- Holds a small rear-looking radar (60 g) under a cross tube between a drone's skids.
- Datum: the plate's centre; x fore and aft, y across.
- Above: a clamp with a flat foot, 38 mm in x and 30 mm in y. Its two M4 screws come down at x = ±14 mm and need threads under the plate. The tube runs along y, 5 mm above the plate.
- Below: the radar's case, 42 × 62 mm, hangs on two posts 3 mm high, with M3 threads at y = ±26 mm. Those screws go in from above.
- Anything under the plate must fit into those 3 mm.
- Landing shocks, spray and washing.
- 2,000 a year.

All faces are flat and parallel, so a flat laser-cut blank is enough. It measures 42 × 66 mm in 2 mm 5052-H32, which stands wet service well, and it has 5 mm corners.

The clamp's screws need threads, but 2 mm of sheet holds fewer than three turns of M4. Two 5.4 mm holes therefore take clinch nuts on the underside. These stand 2 mm high and leave 1 mm to the radar's case.

Two 3.4 mm holes at y = ±26 mm take the radar's screws. Their heads lie outside the clamp's foot, which ends at y = ±15 mm, but under the tube, so the radar is screwed on before the plate is hung. The edges are tumbled and the plate is anodised.

CAD program (build123d, mm):

```python
"""Radar plate."""

import math
from build123d import *

BOTH = (-1, 1)
CLEAR = {3: 3.4, 4: 4.5, 5: 5.5, 6: 6.6, 8: 8.1}
SADDLE_SCREW_X = 14
SHEET_T, BEND_R, BEND_K = 2, 2, 0.38
CLINCH_HOLE = 5.4
REAR_RADAR_SCREWS = [(0, 26 * b) for b in BOTH]
Z = Vector(0, 0, 1)


def outline(corners, plane=Plane.XY):
    """A sketch through corners (x, y) or (x, y, radius)."""
    points = [c[:2] for c in corners]
    clockwise = sum(a[0] * b[1] - a[1] * b[0] for a, b in zip(points, points[1:] + points[:1])) < 0
    with BuildSketch(plane) as sketch:
        Polygon(*(points[::-1] if clockwise else points), align=None)
        for x, y, radius in (c for c in corners if len(c) == 3):
            fillet(sketch.vertices().sort_by_distance((x, y, 0))[0], radius)
    return sketch.sketch


def allowance(bend):
    return math.radians(abs(bend.angle)) * (BEND_R + BEND_K * SHEET_T)


def bend_axis(bend):
    return Axis(Vector(bend.start) + Z * (SHEET_T + BEND_R if bend.angle > 0 else -BEND_R), (Vector(bend.end) - Vector(bend.start)) * bend.angle)


def flange_move(bend):
    """Takes a flange from the flat to its bent place."""
    axis, out = bend_axis(bend), Z.cross(Vector(bend.end) - Vector(bend.start)).normalized()
    return Pos(axis.position) * Location((0, 0, 0), tuple(axis.direction), abs(bend.angle)) * Pos(-axis.position - out * allowance(bend))


def pierced(corners, *groups):
    """A flat pattern: an outline less groups of (diameter, centres)."""
    with BuildSketch() as flat:
        add(outline(corners))
        for d, centres in groups:
            with Locations(*centres):
                Circle(d / 2, mode=Mode.SUBTRACT)
    return flat.sketch


SADDLE_SCREWS = [(b * SADDLE_SCREW_X, 0) for b in BOTH]


def radar_plate_flat():
    return pierced([(-21, -33, 5), (21, -33, 5), (21, 33, 5), (-21, 33, 5)], (CLINCH_HOLE, SADDLE_SCREWS), (CLEAR[3], REAR_RADAR_SCREWS))


flat = radar_plate_flat()
bends = ()

with BuildPart() as sheet:
    extrude(flat, SHEET_T, dir=Z)
    for bend in bends:
        start = Plane(Vector(bend.start), z_dir=Z.cross(Vector(bend.end) - Vector(bend.start)))
        flange = split(sheet.part, start.offset(allowance(bend)), mode=Mode.PRIVATE)
        split(bisect_by=start, keep=Keep.BOTTOM)
        revolve(sheet.faces().filter_by(lambda f: abs(start.to_local_coords(f.center()).Z) < 1e-4), bend_axis(bend), abs(bend.angle))
        add(flange_move(bend) * flange)

result = sheet.part
```
